Each lane wheel of a pallet shuttle turns on an axle in two sealed bearings, 30 x 62 x 16 mm, and this part holds them in the frame's side plate. The plate is 10 mm thick, with a 70 mm bore and four M6 threads on an 82 mm circle. Measured outward from its outer face, the bearings' outermost faces lie at +24 and -20 mm. The wheel turns round the part: its recess is 96 mm across from 5 to 15 mm out, then 76 mm to 26 mm out. A sprocket begins at -26 mm. The wheel presses with up to 4.7 kN at 30 mm out, and a chain pulls the axle with up to 4.3 kN, at -30 mm on the four wheels nearer the shuttle's middle and at -50 mm on the four end wheels. Dusty indoor use, 1,600 a year.

Both loads act outside the bearings. Their centres lie at +16 and -12 mm, so the wheel puts 4.7 x 42 / 28 = 7.1 kN on the outer one, and the chain 4.3 x 46 / 28 = 7.1 kN on the inner one, or 4.3 x 66 / 28 = 10.1 kN at an end wheel, just under the bearing's static rating of 11.2 kN. That calls for a stiff seat well out into the wheel, and for both seats in line.

I turn the housing from C45, grind the fits and zinc plate it with its bore plugged, as 8 µm of zinc would take 16 µm off the diameter of each bearing seat. A 94 mm flange, 7 mm thick, lies on the plate and takes four M6 screws through 6.6 mm holes. Their 6 mm heads end at 13 mm, inside the wheel's recess. Behind the flange a 69.96 mm spigot locates in the plate's bore; in front, a 70 mm barrel reaches to 24 mm and leaves 3 mm to the wheel all round.

The bearing seats are 61.98 mm, a light press, with a 4 mm wall. Between them a lip of 54 mm bore and 12 mm length sets the outer rings' distance.

CAD program (CadQuery, mm):

```python
"""Wheel housing."""

import math
import cadquery as cq


def polar(radius, angle):
    return radius * math.cos(math.radians(angle)), radius * math.sin(math.radians(angle))


BEARING_OD = 62
BEARING_W = 16
SEAT_OD = BEARING_OD - 0.02
HOUSING_D, HOUSING_OUT, FLANGE_D, FLANGE_T, FLANGE_PCD = 70, 24, 94, 7, 82
LANE_IN = -20
FLANGE_SCREWS = [polar(FLANGE_PCD / 2, 45 + 90 * k) for k in range(4)]
LIP_D = 54
CLEAR = {3: 3.4, 4: 4.5, 5: 5.5, 6: 6.6, 8: 9, 10: 11, 12: 13.5, 14: 15.5}


def stepped(start, *steps, edge=0.5, bore=False):
    """Points (radius, z) of a turned outline from z = start through steps (diameter, up to z), with every outside corner chamfered."""
    way, points = -1 if bore else 1, []
    for k, (diameter, end) in enumerate(steps):
        radius = diameter / 2
        before, after = (j not in range(len(steps)) or way * (diameter - steps[j][0]) > 3 * edge for j in (k - 1, k + 1))
        points += [(radius - way * edge, start), (radius, start + edge)] if before else [(radius, start)]
        points += [(radius, end - edge), (radius - way * edge, end)] if after else [(radius, end)]
        start = end
    return points


def revolved(outside, inside):
    """Turns an outline and its bore about z."""
    return cq.Workplane("XZ").polyline(outside + inside[::-1]).close().revolve(360, (0, 0), (0, 1))


def housing_outlines(inner, width, back):
    """Outside and bore, by the housing's inner end, the width of its outer bearing, and how far its plate stands back."""
    return (stepped(inner, (HOUSING_D - 0.04, -back), (FLANGE_D, FLANGE_T - back), (HOUSING_D, HOUSING_OUT)),
            stepped(inner, (SEAT_OD, inner + BEARING_W), (LIP_D, HOUSING_OUT - width), (SEAT_OD, HOUSING_OUT), bore=True))


inner = LANE_IN
width = BEARING_W
back = 0

housing = (
    revolved(*housing_outlines(inner, width, back))
    .copyWorkplane(cq.Workplane("XY", origin=(0, 0, HOUSING_OUT)))
    .pushPoints(FLANGE_SCREWS)
    .hole(CLEAR[6])
)

result = housing
```
